Two helicopter blades pull against each other through one bar, which also seesaws in the rotor hub. All sizes are from the bar's middle.

- Pull from each blade: 9 kN running, 15 kN proof.
- Each blade's grip has bearings of 15 mm bore and slips on by hand. Its inner face sits 27 mm out and needs 0.3 mm of end play. A washer 69 mm out holds it, under an M8 × 20 screw.
- An 8 mm seesaw bolt crosses the middle. It clamps two 12 mm sleeves against the bar, their ends 14 mm apart.
- The hub's bore is 20.6 mm over a length of 28 mm, and must stop the bar at 5° of tilt.
- Rubber rings of 17.6 mm bore grip it between 14 and 22 mm out.
- 40 a year.

The 9 kN never stops while the rotor turns, so I turn the bar from 42CrMo4 in one piece, 138 mm long.

The middle's diameter comes from the stop: 20.6 × cos 5° − 28 × sin 5° = 18.1 mm, so it is 18 mm, which also stretches the rubber rings slightly. Flats 14 mm apart give the sleeves a square seat. Each is flat over 12 mm, the width of a sleeve, and runs out in 5.5 mm radii, to spare the steel a sharp notch.

The weakest section is at the cross bolt: 224 mm² between the flats, less 8 × 14 for the hole, leaves 112 mm². That is 80 MPa running and 134 MPa at proof load.

The journals are 14.98 mm, a sliding fit in the bearings. Their shoulders lie at 26.7 mm, which gives the 0.3 mm of play. Each end has an M8 thread 20 mm deep, so the retaining screw can engage 17 mm.

The part in OpenSCAD (millimetres):

```openscad
// Spindle.

$fn = 96;

SPINDLE_D = 15;
SPINDLE_WAIST = 18;
GRIP_R = 27;
SPINDLE_END = 69;
GRIP_PLAY = 0.3;
TEETER_BOLT_D = 8;
SPINDLE_FLAT = 7;
COARSE_8 = 1.25;  // pitch of an M8 thread
EDGE = 0.4;       // lead-in chamfer
eps = 0.01;

// An upright rectangle with rounded corners, centred on v = 0.
module oblong(u0, u1, height, r) {
    translate([u0 + r, -height / 2 + r])
        offset(r = r)
            square([u1 - u0 - 2 * r, height - 2 * r]);
}

// A blind thread, and its tap drill two and a half pitches deeper.
module tapped(d, depth, pitch) {
    translate([0, 0, -eps])
        cylinder(d = d, h = depth + eps);
    cylinder(d = d - pitch, h = depth + 2.5 * pitch);
}

// The stepped shaft, with a lead-in chamfer on its outside corners.
module shaft(journal_r, waist_r, shoulder, end) {
    rotate_extrude()
        polygon([
            [0, -end],
            [journal_r - EDGE, -end],
            [journal_r, -end + EDGE],
            [journal_r, -shoulder],
            [waist_r - EDGE, -shoulder],
            [waist_r, -shoulder + EDGE],
            [waist_r, shoulder - EDGE],
            [waist_r - EDGE, shoulder],
            [journal_r, shoulder],
            [journal_r, end - EDGE],
            [journal_r - EDGE, end],
            [0, end]
        ]);
}

// The journals are a sliding fit: each grip slips on by hand and keeps end play, and only its thrust bearing takes the blade's pull
shoulder = GRIP_R - GRIP_PLAY;

difference() {
    shaft((SPINDLE_D - 0.02) / 2, SPINDLE_WAIST / 2, shoulder, SPINDLE_END);

    // teeter bolt
    rotate([0, 90, 0])
        cylinder(d = TEETER_BOLT_D, h = 2 * SPINDLE_WAIST, center = true);

    // a flat on each side and a thread in each end
    for (turn = [0, 180])
        rotate([0, turn, 0]) {
            rotate([90, 0, 0])
                linear_extrude(2 * SPINDLE_WAIST, center = true)
                    oblong(SPINDLE_FLAT, 20, 23, 5.5);
            translate([0, 0, -SPINDLE_END])
                tapped(8, 20, COARSE_8);
        }
}
```
